The base holds a slewing robot arm on a steel table and takes in its cables. Datum: slew axis at the table top, x forward, z up.

- Table: four M12 on a 260 mm square; two 8 mm dowels, 312 apart on a diagonal.
- Slew reducer, output face at z 46: 70 mm register, nine M10 on 125, 8 mm dowel at x 62.5.
- Cable tube, 45 mm, up the axis; its 74 mm flange (four M5 on 59) bears at z 32.
- Turntable: turns above z 137, its skirt sweeps 242 mm down to z 86. The reducer's case turns with it, 222 mm across down to z 60 with its screw heads, and 182 mm down to z 49.
- Connector plate at x −220: 140 × 80 port centred at z 52, six M5 on 156 × 76.
- Battery lid at x −188, z 127: four M4, 36 × 142.
- Harness clamp below z 34: two M5 at x −102, 84 apart.
- Stop dog, 25 wide, hung at z 230: nose at radius 138 to 157, z 107 to 138, upright as it touches at ±167°. The turntable then runs on by up to 12°, and the dog swings by 13° on its buffer, with 15 kN on its nose.
- Earth lead: M5 in the cable box, at x −137, z 70.
- Drain plug for the slew reducer's grease: G1/8 at x 8, y 133, z 39.
- Zero pin for the slew's encoder, 6 mm: through the turntable into the base at x −148.

Dusty hall; 200 a year.

A round housing, a cable box and four feet in one piece suit a sand casting, and 200 a year pays for a pattern but not for a die. Ductile iron takes the stop's blow. Walls are 6.5 to 10 mm with 1.2° of draft.

A 14 mm deck carries the reducer above and the tube below, and the underside stays open for cables. The dog's 15 kN at 148 mm is 2.2 kN m, and the reducer's screws feel only part of it. With an assumed 30 kN a screw, nine M10 hold 9 × 30 × 0.15 × 62.5 = 2.5 kN m by friction. The dowel only clocks the reducer, in a radial slot of 8.04 × 10, because the spigot already centres it.

The feet are 20 mm thick, 18 under the washers, each with two gussets up to z 72. One rib behind the body catches the dog both ways. Its flanks lean by 13°: the nose lands on a corner, and lies flat once the dog has swung furthest. The rim ends at z 135, 2 mm under the turntable.

The rib round the grease outlet is cast up to z 48. A facing cut just wider than the deck's pad, 156 mm across, would leave its rough top only 1 mm under the reducer's turning case, and a sand casting can be out by that much. So the cut at z 46 is 186 mm across and reaches 2 mm past the case all round. That leaves a gap of 3 mm, and 2.6 mm of iron over the drilled way.

The model, in CadQuery:

```python
"""Base."""

import math
import cadquery as cq


def polar(r, angle, about=(0, 0)):
    return (about[0] + r * math.cos(math.radians(angle)), about[1] + r * math.sin(math.radians(angle)))


def circle_of(pcd, count, first=0, about=(0, 0)):
    return [polar(pcd / 2, first + 360 * k / count, about) for k in range(count)]


def corners(length, width, about=(0, 0)):
    return [(about[0] + i * length / 2, about[1] + j * width / 2) for i, j in ((1, 1), (-1, 1), (-1, -1), (1, -1))]


G18, G14 = 9.728, 13.157    # G1/8 and G1/4 pipe threads
PITCH = {3: 0.5, 4: 0.7, 5: 0.8, 6: 1, 8: 1.25, 10: 1.5, 12: 1.75, 14: 1, 32: 1.5, G18: 0.907, G14: 1.337}
CLEAR = {3: 3.4, 4: 4.5, 5: 5.5, 6: 6.6, 8: 9, 10: 11, 12: 13.5}
CORE = {3: 2.5, 4: 3.3, 5: 4.2, 6: 5, 8: 6.8, 10: 8.5, 12: 10.2, 32: 30.5, G18: 8.8, G14: 11.8}
RUN_OUT = 2                 # pitches drilled past a blind thread
DRILL_POINT, JIG_POINT = 140, 118
DRAFT = 1.2                 # of all sand castings
STOCK = 3                   # on their machined faces
LEAD_IN = 0.5
PLAY = 0.04                 # on the diameter of a spigot
ZERO_D = 6                  # the reamed hole for the pin that zeroes the slew's encoder
SLEW_GEAR = dict(pilot=182, out_pcd=125, out_angles=[20 + 40 * k for k in range(9)], register=70)
REGISTER_H = 4
DOWEL_D = 8
SLOT_L, SLOT_W = DOWEL_D + 2, DOWEL_D + PLAY        # a spigot centres each carrier; its dowel only clocks it, in a slot that points at the spigot
TUBE_SEAL = (45, 55, 4)
SLEW_STOP = 167
DOG_T = 25
DOG_SWING = 13
DOG_NOSE_X = (138, 157)
DOG_NOSE_Z = (107, 138)
BASE_R, BASE_H, BASE_WALL = 137, 135, 8
FOOT_PITCH, FOOT_W, FOOT_T, FOOT_OUT, GUSSET_T, GUSSET_H, SPOT_FACE = 260, 50, 18, 22, 9, 72, 26
BOX_X, BOX_W, BOX_H, BOX_FRAME = -220, 180, 104, 14
HATCH_X, HATCH_L, HATCH_W, HATCH_H, HATCH_MOUTH = -188, 56, 160, 127, (42, 124)
DECK_Z, SLEW_Z, DECK_PAD_R = 32, 46, 76     # under and upper face of the deck
PORT_W, PORT_H, PORT_Z = 140, 80, 52
RIB_X = (-161, -128)
RIB_TOP = 132
SLEW_ZERO_R = 148
OUTLET_AT, OUTLET_Z, OUTLET_Y, OUTLET_RIB = (8, 28), 39, 133, (20, 18)     # the slew's grease leaves under its reducer, by a way drilled in the deck
TUBE_D = TUBE_SEAL[0]
CLAMP_X = -102
EARTH_X = -137
EARTH_Z = 70
EARTH_FACE = 14

# Sets of holes: way, level, spots, diameter, depth, kind, through, jig
FOOT_HOLES = ("+Z", FOOT_T, corners(FOOT_PITCH, FOOT_PITCH), CLEAR[12], FOOT_T)
FOOT_DOWELS = ("-Z", 0, circle_of(312, 2, 45), DOWEL_D, 10, "ream", False)
DECK_HOLES = ("-Z", DECK_Z, [polar(SLEW_GEAR["out_pcd"] / 2, a) for a in SLEW_GEAR["out_angles"]], CLEAR[10], SLEW_Z - DECK_Z)
DRAIN_HOLES = ("+Z", SLEW_Z - 2, circle_of(210, 4, 45), 6.6, SLEW_Z - DECK_Z - 4)       # they also hold the casting on the mill
TUBE_TAPS = ("-Z", DECK_Z, circle_of(59, 4, 45), 5, 10, "tap", False)
HATCH_TAPS = ("+Z", HATCH_H, corners(36, 142, (HATCH_X, 0)), 4, 9, "tap", False)
PORT_TAPS = ("-X", BOX_X, [(y, PORT_Z + z) for y in (-78, 78) for z in (-38, 0, 38)], 5, 10, "tap", False)
BASE_ZERO = ("+Z", RIB_TOP, [(-SLEW_ZERO_R, 0)], ZERO_D, 10, "ream", False)
SUMP_HOLE = ("+Z", SLEW_Z + REGISTER_H, [OUTLET_AT], 7, SLEW_Z + REGISTER_H + 2 - OUTLET_Z, "clear", False, True)
OUTLET_WAY = ("+Y", OUTLET_Y, [(OUTLET_AT[0], OUTLET_Z)], CORE[G18], OUTLET_Y - OUTLET_AT[1] - 3, "clear", False)
OUTLET_TAP = ("+Y", OUTLET_Y, [(OUTLET_AT[0], OUTLET_Z)], G18, 10, "tap", False)
CLAMP_TAPS = ("-Z", DECK_Z + 2, [(CLAMP_X, y) for y in (-42, 42)], 5, SLEW_Z - DECK_Z - 4, "tap")
EARTH_TAP = ("-X", EARTH_X, [(0, EARTH_Z)], 5, 10, "tap")

NORMALS = {"+Z": (0, 0, 1), "-Z": (0, 0, -1), "-X": (-1, 0, 0), "+Y": (0, 1, 0)}


def turned(*points):
    """The solid that these (radius, z) corners make about Z."""
    return cq.Workplane("XZ").polyline(points).close().revolve(360, (0, 0, 0), (0, 1, 0))


def placed(tool, way, level, spots):
    """The tool at the mouth of each hole, z pointing out of it."""
    k = "XYZ".index(way[1])
    planes = [cq.Plane((*spot[:k], level, *spot[k:]), normal=NORMALS[way]) for spot in spots]
    return tool.newObject([tool.val().moved(plane.location) for plane in planes])


def drill(way, level, spots, d, depth, kind="clear", through=True, jig=False):
    """The cutters of a set of holes."""
    r = d / 2
    core = {"tap": CORE.get(d, d), "ream": round(d - 0.2, 1), "clear": d}[kind] / 2
    # How deep the drill's full diameter goes
    deep = depth + (0 if through or jig else {"tap": RUN_OUT * PITCH.get(d, 0), "ream": 1, "clear": 0}[kind])
    step = [(core, -depth), (core, -deep)] if deep > depth else []
    tip = 0 if through else (core if step else r) / math.tan(math.radians((JIG_POINT if jig else DRILL_POINT) / 2))
    cutter = turned((0, 0), (r, 0), (r, -depth), *step, (0, -deep - tip))
    return placed(cutter, way, level, spots)


def lean(height):
    return height * math.tan(math.radians(DRAFT))


def boss(way, level, spot, r, length):
    """A round boss with draft, from that level outward."""
    return placed(turned((0, 0), (r, 0), (r - lean(length), length), (0, length)), way, level, [spot])


def disc(d, z0, z1):
    return cq.Workplane("XY", origin=(0, 0, z0)).circle(d / 2).extrude(z1 - z0)


def oblong(x0, x1, y0, y1, radius):
    """A rectangle with rounded corners."""
    return (
        cq.Sketch()
        .push([((x0 + x1) / 2, (y0 + y1) / 2)])
        .rect(x1 - x0, y1 - y0)
        .reset()
        .vertices()
        .fillet(radius)
    )


def level(z):
    return cq.Workplane("XY", origin=(0, 0, z))


def stop_rib():
    """Its flanks lean, so that the stop dog lies flat on them when it is swung furthest."""
    stop = math.radians(SLEW_STOP)
    touch = DOG_NOSE_X[0] * math.sin(stop) + DOG_T / 2 * math.cos(stop)
    slope = math.tan(math.radians(DOG_SWING))
    flank = [(touch - slope * (z - DOG_NOSE_Z[0]), z) for z in (BOX_H - 1, RIB_TOP)]
    return (
        cq.Workplane("YZ", origin=(RIB_X[0], 0, 0))
        .polyline(flank + [(-y, z) for y, z in flank[::-1]])
        .close()
        .extrude(RIB_X[1] - RIB_X[0])
    )


def base_body():
    """The base as cast, solid."""
    reach = FOOT_PITCH / math.sqrt(2) + FOOT_OUT
    foot = level(-STOCK).placeSketch(oblong(BASE_R - 30, reach, -FOOT_W / 2, FOOT_W / 2, 7)).extrude(FOOT_T + STOCK + 2, taper=DRAFT)
    for y in (-FOOT_W / 2 + 2, FOOT_W / 2 - 2 - GUSSET_T):
        middle = y + GUSSET_T / 2
        gusset = (
            level(FOOT_T)
            .moveTo((BASE_R - 20 + reach - 16) / 2, middle)
            .rect(reach - 16 - (BASE_R - 20), GUSSET_T)
            .workplane(offset=GUSSET_H - FOOT_T)
            .moveTo(BASE_R - 12.5, middle)
            .rect(11, GUSSET_T - 3)
            .loft(ruled=True)
        )
        foot = foot.union(gusset)

    box = (
        level(-STOCK)
        .placeSketch(oblong(BOX_X - STOCK - lean(BOX_H), -80, -BOX_W / 2 - 2, BOX_W / 2 + 2, 6))
        .extrude(BOX_H + STOCK, taper=DRAFT)
    )
    hatch = (
        level(BOX_H - 1)
        .placeSketch(oblong(HATCH_X - HATCH_L / 2, HATCH_X + HATCH_L / 2, -HATCH_W / 2, HATCH_W / 2, 7))
        .extrude(HATCH_H + STOCK + 1 - BOX_H, taper=DRAFT)
    )
    body = boss("+Z", -STOCK, (0, 0), BASE_R, BASE_H + 2 * STOCK).union(box)
    # The corner between the round body and the box
    body = body.edges(cq.selectors.BoxSelector((-140, -100, 10), (-95, 100, BOX_H + 1))).fillet(4)
    body = body.union(hatch).union(stop_rib())
    for k in range(4):
        body = body.union(foot.rotate((0, 0, 0), (0, 0, 1), 45 + 90 * k))
    return body


def base_room():
    """The well of the slew reducer, the cable way under the deck and the connector box."""
    r, side = BASE_R - BASE_WALL, BOX_W / 2 - BASE_WALL
    upper = (
        boss("+Z", SLEW_Z - 2, (0, 0), r - 1, BASE_H + STOCK + 2 - SLEW_Z)
        .faces("<Z")
        .edges()
        .fillet(5)
        .cut(disc(2 * DECK_PAD_R, 0, SLEW_Z + STOCK))
        .cut(disc(SLEW_GEAR["register"] + 2 * STOCK, 0, SLEW_Z + REGISTER_H + STOCK))
    )
    box = (
        level(-STOCK)
        .placeSketch(oblong(BOX_X + BOX_FRAME, -90, -side, side, 8))
        .extrude(BOX_H - BASE_WALL + STOCK)
        .cut(disc(2 * r + 2 * BASE_WALL - 2, DECK_Z + 2, BASE_H))
    )
    hatch_mouth = (
        level(BOX_H - 12)
        .placeSketch(oblong(HATCH_X - HATCH_MOUTH[0] / 2 + 0.5, HATCH_X + HATCH_MOUTH[0] / 2, -HATCH_MOUTH[1] / 2, HATCH_MOUTH[1] / 2, 5))
        .extrude(HATCH_H + STOCK + 12 - BOX_H)
    )
    outlet_rib = (
        cq.Workplane("XZ", origin=(OUTLET_AT[0], BASE_R, OUTLET_Z))
        .rect(*OUTLET_RIB)
        .extrude(BASE_R + 2 - DECK_PAD_R)
        .edges("|Y")
        .fillet(5)
    )
    return (
        disc(2 * r, -STOCK, DECK_Z + 2)
        .faces(">Z")
        .edges()
        .fillet(5)
        .union(box)
        .cut(disc(2 * DECK_PAD_R, DECK_Z - STOCK, SLEW_Z))
        .cut(boss("-X", EARTH_X + 4, (0, EARTH_Z), EARTH_FACE / 2 + 2, 4 + STOCK))
        .union(hatch_mouth)
        .union(upper)
        .cut(outlet_rib)
    )


base = base_body().cut(base_room())

# Machined faces: the foot, the top and the front of the connector box
base = base.intersect(cq.Workplane("XY", origin=(BOX_X, 0, 0)).box(500, 500, BASE_H, centered=(False, True, False)))
base = base.cut(
    cq.Workplane("XY", origin=(HATCH_X, 0, HATCH_H)).rect(HATCH_L + 2, HATCH_W + 2).extrude(BASE_H - HATCH_H)
)
base = base.cut(
    cq.Workplane("YZ", origin=(BOX_X, 0, PORT_Z)).rect(PORT_W, PORT_H).extrude(BOX_FRAME + 1).edges("|X").fillet(9)
)

# The seat of the slew reducer, with its spigot
spigot_r = (SLEW_GEAR["register"] - PLAY) / 2
seat_r = SLEW_GEAR["pilot"] / 2 + 2       # past the turning case, so that it clears the outlet's rib
seat = turned(
    (spigot_r, 0),
    (spigot_r, REGISTER_H - LEAD_IN),
    (spigot_r - LEAD_IN, REGISTER_H),
    (0, REGISTER_H),
    (0, STOCK + 7),
    (seat_r, STOCK + 7),
    (seat_r, 0),
)
base = base.cut(seat.translate((0, 0, SLEW_Z)))
base = base.cut(disc(2 * DECK_PAD_R + 4, DECK_Z - STOCK - 7, DECK_Z))

# Spot faces
base = base.cut(level(FOOT_T).pushPoints(corners(FOOT_PITCH, FOOT_PITCH)).circle(SPOT_FACE / 2).extrude(STOCK + 7))
base = base.cut(cq.Workplane("YZ", origin=(EARTH_X, 0, EARTH_Z)).circle(EARTH_FACE / 2 + 3).extrude(-STOCK - 1))
base = base.cut(
    cq.Workplane("XZ", origin=(OUTLET_AT[0], OUTLET_Y, OUTLET_Z)).circle(OUTLET_RIB[1] / 2).extrude(-STOCK - 7)
)

# The bore of the cable tube, with a lead-in
tube_depth = SLEW_Z + REGISTER_H - DECK_Z
tube_bore = turned(
    (0, 0), (TUBE_D / 2 + LEAD_IN, 0), (TUBE_D / 2, -LEAD_IN), (TUBE_D / 2, -tube_depth), (0, -tube_depth)
)
base = base.cut(placed(tube_bore, "-Z", DECK_Z, [(0, 0)]))

# The room of a carrier's dowel: a slot along X, with a lead-in
slot_x = SLEW_GEAR["out_pcd"] / 2
base = base.cut(cq.Workplane("XY", origin=(slot_x, 0, DECK_Z)).slot2D(SLOT_L, SLOT_W).extrude(SLEW_Z - DECK_Z))
base = base.cut(
    cq.Workplane("XY", origin=(slot_x, 0, SLEW_Z - LEAD_IN)).slot2D(SLOT_L, SLOT_W).extrude(LEAD_IN, taper=-45)
)

for holes in (
    FOOT_HOLES, FOOT_DOWELS, DRAIN_HOLES, DECK_HOLES, TUBE_TAPS, HATCH_TAPS, PORT_TAPS,
    BASE_ZERO, CLAMP_TAPS, EARTH_TAP, SUMP_HOLE, OUTLET_WAY, OUTLET_TAP,
):
    base = base.cut(drill(*holes))

result = base
```
